This is the standing tube that holds a micro servo at its top; a solar tracker has two, so 40 a year. The foot is cemented in a PVC socket for 1 inch pipe, 33.45 mm at its stop and 22 mm deep.

Servo, shaft horizontal and pointing outward:
- Shaft about 100 mm above the socket's stop, 6.1 mm from the case's lower end.
- Case 22.8 mm high and 12.2 mm wide, reaching 15.9 mm inward from the ears.
- Ears 32.3 mm overall and 12.2 mm wide, screw holes 27.8 mm apart, centred on the case.

The case goes in from above. A wooden block, 21 wide, 10 high and 4 mm thick with R1.5 lower corners, then closes the top, glued in with epoxy flush with the ears' seat, and takes the upper 1.6 mm tapping screw. The lower screw is yours.

A 5 N push acts downward, 72 mm out from the ears. Wires pass inside.

1 inch schedule 40 PVC pipe fits the socket and leaves a 26.6 mm bore for case and wires. Sawn to 127 mm and milled in V-blocks, it puts the shaft 26.7 mm below the mouth, 100.3 mm above the stop.

The ears need a flat. At 15.5 mm from the pipe's axis it is 12.4 mm wide, just over the ear, and leaves 2.2 mm of wall for the lower screw's 1.2 mm pilot hole. Cut deeper, it would thin that wall. It runs 38.5 mm down, about 1 mm past the ear.

The slot is 12.7 mm wide and 33.2 mm deep: 10 for the block, 22.8 for the case and 0.4 of play. Its edges are eased to lead the case in. A rebate 21.4 mm wide and 4 mm behind the flat seats the block on two ledges.

The push gives 360 N mm. Over the 30 mm from the upper screw to the lower ear's tip that is 12 N. It pulls the block away from its ledges, where only the glue holds it: over about 75 mm² that is 0.16 N/mm² on average, which is little for epoxy.

CAD program (build123d, mm):

```python
"""Upright."""

from build123d import *

PIPE_D, PIPE_WALL = 33.4, 3.4
PIPE_BORE = PIPE_D - 2 * PIPE_WALL
SHORT_PIPE = 127
PIPE_BEVEL, PIPE_DEBURR = 1, 0.3
SERVO_L, SERVO_W = 22.8, 12.2
EAR_PITCH = 27.8
EAR_FACE = 15.5  # from the pipe's centre: the flat there is as wide as the ear, and leaves 2.2 of wall for its screw
SEAT_DEPTH = 38.5  # from the mouth to the end of that flat
RETAINER_L = 21
RETAINER_H = 10
RETAINER_T = 4
PIPE_PILOT_D = 1.2
REBATE_W = RETAINER_L + 0.4
SLOT_W, SLOT_DEPTH, SLOT_R = SERVO_W + 0.5, RETAINER_H + SERVO_L + 0.4, 1.5
SLOT_MOUTH_R, SLOT_LEAD_IN = 1, 0.3  # lead the case in, from above and from outside
PILOT_H = (EAR_PITCH - SERVO_L) / 2
PIPE_PILOT_DEPTH = RETAINER_H - PILOT_H + EAR_PITCH  # from the mouth


def pipe(length, top_bevel=PIPE_BEVEL):
    """A length of pipe along z, bevelled to enter a socket, and deburred inside to spare the wires."""
    with BuildPart() as tube:
        with BuildSketch():
            Circle(PIPE_D / 2)
            Circle(PIPE_BORE / 2, mode=Mode.SUBTRACT)
        extrude(amount=length)
        for end, bevel in ((0, PIPE_BEVEL), (-1, top_bevel)):
            chamfer(tube.edges().filter_by(GeomType.CIRCLE).group_by(Axis.Z)[end].sort_by(SortBy.RADIUS)[-1], bevel)
            chamfer(tube.edges().filter_by(GeomType.CIRCLE).group_by(Axis.Z)[end].sort_by(SortBy.RADIUS)[0], PIPE_DEBURR)
    return tube.part


with BuildPart() as upright:
    add(pipe(SHORT_PIPE, PIPE_DEBURR))
    with Locations((EAR_FACE, 0, SHORT_PIPE)):
        Box(PIPE_WALL, PIPE_D, SEAT_DEPTH, align=(Align.MIN, Align.CENTER, Align.MAX), mode=Mode.SUBTRACT)  # seats the lower ear
    with BuildSketch(Plane.YZ.offset(EAR_FACE - RETAINER_T)) as opening:
        with Locations((0, SHORT_PIPE)):
            RectangleRounded(SLOT_W, 2 * SLOT_DEPTH, SLOT_R)  # takes the servo's case
            RectangleRounded(REBATE_W, 2 * RETAINER_H, SLOT_R)  # seats the retainer
        fillet(opening.vertices().group_by(Axis.Y)[2].sort_by(Axis.X)[1:3], SLOT_MOUTH_R)
    extrude(amount=PIPE_D / 2, mode=Mode.SUBTRACT)
    with BuildSketch(Plane.YZ.offset(EAR_FACE - SLOT_LEAD_IN)):
        with Locations((0, SHORT_PIPE)):
            RectangleRounded(SLOT_W, 2 * SLOT_DEPTH, SLOT_R)
    extrude(amount=PIPE_WALL, taper=-45, mode=Mode.SUBTRACT)
    with Locations(Plane.YZ.offset(EAR_FACE)):
        with Locations((0, SHORT_PIPE - PIPE_PILOT_DEPTH)):
            Hole(PIPE_PILOT_D / 2, PIPE_WALL)

result = upright.part
```
